Light plastic side panels on a lifting arm are held by magnets, so that they pull off for service. This bracket carries one magnet beside a link bar.

- Datum: the middle of the bar's 15 mm thick edge.
- The bar has two M4 threads in that edge, 20 mm apart along the bar.
- The magnet, 16 mm in diameter with a 6 mm long M4 stud, sits on a face parallel to the bar's side. That face lies 17.75 mm outboard of the datum, and the magnet's centre is 20 mm beyond the edge.
- The panel's inner face is 5.5 mm further out. Only the magnet and its disc may stand in that space.
- On the arm's lower link a second bar comes within 25 mm of this edge as the link moves. Its outer face lies 12.5 mm outboard of the datum.
- Pulling a panel off loads the magnet with 90 N outward.
- Each arm has twelve: 240 a year.

The two seats are square to each other, which is the shape of stock angle. I saw 36 mm lengths of 40 x 25 x 4 mm angle in 6063-T6, then drill and tap them in a jig. At 240 a year that beats folding sheet, and the corner is square, so the foot lies flat right up to it.

The 25 mm leg lies on the bar's edge. Its 4.5 mm holes are 17.75 mm in from the outer face, which sets the magnet's distance. The 40 mm leg stands up beside the panel, with an M4 thread 20 mm from the edge. Its 4 mm hold the stud, which stands 2 mm out behind. The second bar passes 1.25 mm behind the leg and stays 3 mm short of the stud, so a thicker angle shouldn't be put in, nor the thread moved further from the edge.

Pulling with 90 N bends that leg by 90 x 16 = 1.4 N·m at the corner. On a section of 36 x 4 mm that is 15 MPa, so it doesn't bend however often the panel comes off.

CAD program (CadQuery, mm):

```python
"""Panel bracket. x runs along the bar, y away from its edge and z outboard.
The origin lies level with the edge on the magnet's face, so the middle of the edge is at z = -17.75."""

import cadquery as cq

BOTH = (-1, 1)
CLEAR = {3: 3.4, 4: 4.5, 5: 5.5, 6: 6.6, 8: 9, 10: 11, 12: 13.5}

HOUSING = (80, 90, 195)
BAR_T = 15
CHEEK_T = 6
THRUST = (30, 16.2, 1.5)
END_PLAY = 0.25
BAR_IN = HOUSING[1] / 2 + THRUST[2] + END_PLAY
BAR_MID, BAR_OUT = BAR_IN + BAR_T / 2, BAR_IN + BAR_T
CHEEK_IN = BAR_OUT + THRUST[2] + END_PLAY
CHEEK_OUT = CHEEK_IN + CHEEK_T
LINK_COVER_IN = CHEEK_OUT + 8
MAGNET, MAGNET_DISC = (16, 4.5), (18, 1)  # pot magnets hold the panels from behind
BRACKET_OUT = LINK_COVER_IN - MAGNET[1] - MAGNET_DISC[1]
ANGLE_FOOT, ANGLE_LEG, ANGLE_T, ANGLE_L, ANGLE_SCREW, ANGLE_HOLE = 25, 40, 4, 36, 10, 20
ANGLE_IN = BAR_MID - BRACKET_OUT

foot = ANGLE_FOOT
leg = ANGLE_LEG
length = ANGLE_L

bracket = (
    cq.Workplane("YZ")
    .polyline([(0, 0), (leg, 0), (leg, -ANGLE_T), (ANGLE_T, -ANGLE_T), (ANGLE_T, -foot), (0, -foot)])
    .close()
    .extrude(length / 2, both=True)
    .copyWorkplane(cq.Workplane("XZ"))
    .pushPoints([(s * ANGLE_SCREW, ANGLE_IN) for s in BOTH])
    .hole(CLEAR[4], ANGLE_T)
    .copyWorkplane(cq.Workplane("XY"))
    .pushPoints([(0, ANGLE_HOLE)])
    .hole(4, ANGLE_T)
)

result = bracket
```
